At each corner of a tracked robot, one hollow shaft drives a wheel and a track sprocket, while a second shaft turns inside it. Design the hollow one. Positions run from its inner end, in mm.

- Outside, in order: gear 4.5–17.5; ball bearings 17.5–24.5 and 39.5–46.5, with a fixed housing shoulder between them; lip seal for a 40 mm surface, 46.5–52.5; wheel hub 53.5–67.5; a bearing of the swinging track frame 67.5–74.5; sprocket hub 74.5–95.5.
- Bores are 35 mm. Gear, wheel and sprocket have 6 mm keyways.
- Inside: bushes of 25 mm outside diameter at 0–11 and 83–95, then a seal 28 mm across and 4 mm wide at 95.5.
- The next part outward begins at 101.
- Loads: 14 Nm peak torque, and 600 N across the shaft at 90.
- Side forces act both ways. Mud and rain reach the outer end.
- 80 a year.

Everything here sits on one axis, so the part is turned, from 7075. It is 100 mm long and 35 mm across, with a single 40 mm collar from 46.5 to 53.5. The collar carries the seal's lip. Bare 7075 is too soft for that where mud gets in, so the shaft is hard-anodised, and its sizes are those over the coating. It also backs the outer bearing on one side and the wheel on the other.

A circlip groove beyond the gear and another beyond the sprocket hold the two stacks against that collar and the housing's shoulder. No threads are needed.

The 25 mm bore is reamed for the bushes and opens to 28 mm for the outer seal. Three keyways, 3.5 mm deep, leave 1.5 mm of wall, which is the thinnest place under load. Between the gear's keyway and its circlip groove stands a ridge only 0.2 mm thick and 1 mm high. It carries nothing, since the clip pushes on the groove's other side, and it comes off with the burrs.

The load stands 47 mm beyond the middle of the outer bearing: 600 × 47 / 3,110 = 9 MPa in the plain tube. Even if a keyway cost half the section, that would be 18 MPa.

The model, in FreeCAD:

```python
"""Track shaft. Z runs outward along the axle from the robot's middle; the shaft's inner end, the brief's zero, is at 93.5."""

import FreeCAD as App
import Part
from FreeCAD import Vector

GEAR_FROM = 98
TRACK_SHAFT, TRACK_SHAFT_FROM, TRACK_SHAFT_TO, TRACK_COLLAR = 35, 93.5, 193.5, (140, 147)
TRACK_KEYS = ((103.2, 10), (153.5, 12), (178.5, 18))  # middle and length
BUSH_SEAT = 25
SHAFT_SEAL_D = 28
SHAFT_SEAL_AT = 189
SPROCKET_SEAT = 189
KEYWAY = {2: (1.2, 1), 3: (1.8, 1.4), 4: (2.5, 1.8), 6: (3.5, 2.8), 8: (3.1, 2), 10: (5, 3.3)}  # DIN 6885: depth in shaft and hub
CLIP = {25: (23.9, 1.2, 2.2), 35: (33, 1.5, 3.25)}  # DIN 471 groove diameter; thickness and wall of the lugless spiral ring
LEAD_IN = 0.4
PRESS = 0.01


def turned(outside, inside, edge=LEAD_IN):
    """Revolves steps (diameter, from, to) about Z; outer corners get a lead-in chamfer, except at narrow grooves."""
    corners = [Vector(d / 2, 0, z) for d, *ends in outside for z in ends]
    corners += [Vector(d / 2, 0, z) for d, *ends in inside for z in ends][::-1]
    profile = []
    for before, here, after in zip(corners[-1:] + corners, corners, corners[1:] + corners[:1]):
        a, b = before - here, after - here
        if a.cross(b).y > 0 and min(a.Length, b.Length) > 2.6 * edge:
            profile += [here + v * (edge / v.Length) for v in (a, b)]
        else:
            profile.append(here)
    face = Part.Face(Part.makePolygon(profile + profile[:1]))
    return face.revolve(Vector(0, 0, 0), Vector(0, 0, 1), 360)


def shaft_keyway(d, key, middle, long):
    """The round-ended cutter of a keyway on the +X side."""
    reach = (long - key) / 2
    x, r = d / 2 - KEYWAY[key][0], key / 2
    low, high = middle - reach, middle + reach
    outline = Part.Wire([
        Part.LineSegment(Vector(x, r, low), Vector(x, r, high)).toShape(),
        Part.Arc(Vector(x, r, high), Vector(x, 0, high + r), Vector(x, -r, high)).toShape(),
        Part.LineSegment(Vector(x, -r, high), Vector(x, -r, low)).toShape(),
        Part.Arc(Vector(x, -r, low), Vector(x, 0, low - r), Vector(x, r, low)).toShape(),
    ])
    return Part.Face(outline).extrude(Vector(d / 2 + 1 - x, 0, 0))


def clip_groove(d, face, side):
    """The step of a shaft that takes a circlip, on one side of the face that the clip bears on."""
    return (CLIP[d][0], *sorted((face, face + side * (CLIP[d][1] + 0.1))))


def make_track_shaft():
    d, inner, outer = TRACK_SHAFT + PRESS, clip_groove(TRACK_SHAFT, GEAR_FROM, -1), clip_groove(TRACK_SHAFT, SPROCKET_SEAT, 1)
    steps = [(d, TRACK_SHAFT_FROM, inner[1]), inner, (d, GEAR_FROM, TRACK_COLLAR[0]), (40, *TRACK_COLLAR), (d, TRACK_COLLAR[1], SPROCKET_SEAT), outer, (d, outer[2], TRACK_SHAFT_TO)]
    shaft = turned(steps, [(BUSH_SEAT, TRACK_SHAFT_FROM, SHAFT_SEAL_AT), (SHAFT_SEAL_D, SHAFT_SEAL_AT, TRACK_SHAFT_TO)])
    for middle, long in TRACK_KEYS:
        shaft = shaft.cut(shaft_keyway(TRACK_SHAFT, 6, middle, long))
    return shaft


result = make_track_shaft()
Part.show(result)
```
